Inside a robot joint a hollow shaft carries the motor's magnets and turns a strain wave gear at up to 2,700 rpm and 3.9 Nm, while a 15 mm cable tube passes through it without touching; 400 are needed a year. Measured forward from the rear face of the front bearing (25 × 37 × 7), a grease seal runs on 25 mm from 8 to 12, and the gear's wave generator, with a 23 mm bore and flats 21 mm apart, sits from 13.5 to 20.5, clamped by an M20 × 1 nut with 6 mm of thread. Behind the datum come the magnet ring (28 mm bore, −25.5 to −2.5), a 20 × 32 × 7 bearing from −35 to −28, a 2.5 Nm brake disc (19.8 mm bore, flats 18.6 mm apart, around −42) and an encoder ring (18 mm bore, −56 to −52).

Every piece has to slide on from one end or the other, so the diameters fall both ways from a 31 mm collar behind the magnets. Forward they go 28, 25, 23 and M20; rearward 23, 20, 19.8 and 18 mm. Most steps are also stops, for the magnets, bearings, wave generator and encoder ring.

A 16 mm bore leaves 0.5 mm round the cable tube. The thinnest wall that carries torque, 1.3 mm, is at the brake's flats. There 2.5 Nm gives only about 4 MPa of shear, so torque does not settle the material.

The seal's track does. 42CrMo4 can be hardened and ground, and the bearing, magnet and wave generator seats are ground with it.

Flats drive the wave generator and brake disc. They need no keyways, for which this wall has no depth. A 2 mm relief ends the nut's thread cleanly. The shaft is turned from bar, and the flats are milled.

CAD program (FreeCAD, mm):

```python
"""Rotor shaft 32. z points forward, and the rear face of the front bearing is at z = -14.5."""

import FreeCAD as App
import Part
from FreeCAD import Vector

SHAFT_BORE, ROTOR_SEAT = 16, 28
FRONT_BEARING = (25, 37, 7)
REAR_BEARING = (20, 32, 7)
TUBE_SEAL = (15, 21, 3)
CAM_SEAT, CAM_FLATS, CAM_W, BRAKE_SEAT, BRAKE_FLATS = 23, 21, 7, 19.8, 18.6
NUT_THREAD = 20
NUT_RELIEF = (18.6, 2)
NUT_L = 9
BRAKE_T = 14
ENCODER_T = 4
ENCODER_SEAT = 18
READ_GAP = 0.5


class Module:
    """One size of joint. Its z runs along the axis, from the seam toward the driven link."""

    def __init__(self, gear_z, stator_l):  # stator's length over the end turns
        self.gear_z = gear_z
        self.nut_z = self.gear_z + 1 + CAM_W
        self.wall_z = self.gear_z - 9
        self.front_bearing_z = self.gear_z - 12.5
        self.core_z = self.wall_z - 6
        self.core_l = stator_l - 10
        self.rear_z = self.wall_z - 3 - stator_l
        self.rear_bearing_z = self.rear_z - 2.5
        self.bell_z = self.rear_z - 5
        self.brake_z = self.bell_z - BRAKE_T
        self.shaft_z = self.brake_z - READ_GAP - ENCODER_T


LARGE = Module(gear_z=-2, stator_l=33)


def chamfered(profile):
    """Corners, in the XZ plane, of a profile of (diameter, z) or (diameter, z, chamfer)."""
    points = [Vector(p[0] / 2, 0, p[1]) for p in profile]
    result = []
    for k, (corner, given) in enumerate(zip(points, profile)):
        neighbours = (points[k - 1], points[(k + 1) % len(points)])
        result += [corner + (n - corner).normalize() * given[2] for n in neighbours] if len(given) > 2 else [corner]
    return result


def half_section(profile):
    points = chamfered(profile)
    return Part.Face(Part.makePolygon(points + points[:1]))


def shaft_seats(m):
    """Diameter, start and end of the ground seats: rear journal, rotor, front journal with the seal's track, wave generator."""
    return [(REAR_BEARING[0] + 0.01, m.rear_bearing_z, m.rear_bearing_z + REAR_BEARING[2]), (ROTOR_SEAT, m.core_z - m.core_l, m.front_bearing_z),
            (FRONT_BEARING[0] + 0.01, m.front_bearing_z, m.gear_z + 1), (CAM_SEAT, m.gear_z + 1, m.nut_z - 0.5)]


def shaft_thread(m):
    """Start and end of the nut's thread."""
    return m.nut_z - 0.5 + NUT_RELIEF[1], m.nut_z + NUT_L - TUBE_SEAL[2] - 0.5


def rotor_shaft_profile(m):
    (rear, _, journal_z), (seat, collar_z, _), (front, _, cam_z), (cam, _, relief_z) = shaft_seats(m)
    edge, (thread_z, end), ring_z = 0.3, shaft_thread(m), m.shaft_z + ENCODER_T
    return [(ENCODER_SEAT - 0.01, m.shaft_z, 0.3), (ENCODER_SEAT - 0.01, ring_z), (BRAKE_SEAT, ring_z, 0.3),
            (BRAKE_SEAT, m.rear_bearing_z - 0.5), (rear, m.rear_bearing_z), (rear, journal_z),
            (23, journal_z), (23, collar_z - 1.5), (31, collar_z - 1.5), (31, collar_z), (seat, collar_z),
            (seat, m.front_bearing_z, edge), (front, m.front_bearing_z), (front, cam_z, edge), (cam, cam_z), (cam, relief_z, edge),
            (NUT_RELIEF[0], relief_z), (NUT_RELIEF[0], thread_z), (NUT_THREAD, thread_z), (NUT_THREAD, end, 0.5), (SHAFT_BORE, end), (SHAFT_BORE, m.shaft_z)]


def shaft_flats(m):
    """Width across, end of the shaft, and root."""
    return [(CAM_FLATS, shaft_thread(m)[1], m.gear_z + 1), (BRAKE_FLATS, m.shaft_z, m.bell_z - 3)]


m = LARGE

part = half_section(rotor_shaft_profile(m)).revolve(Vector(0, 0, 0), Vector(0, 0, 1), 360)
for across, end, root in shaft_flats(m):
    for x in (-across / 2 - 5, across / 2):
        part = part.cut(Part.makeBox(5, 30, abs(end - root), Vector(x, -15, min(root, end))))

result = part.removeSplitter()
Part.show(result)
```
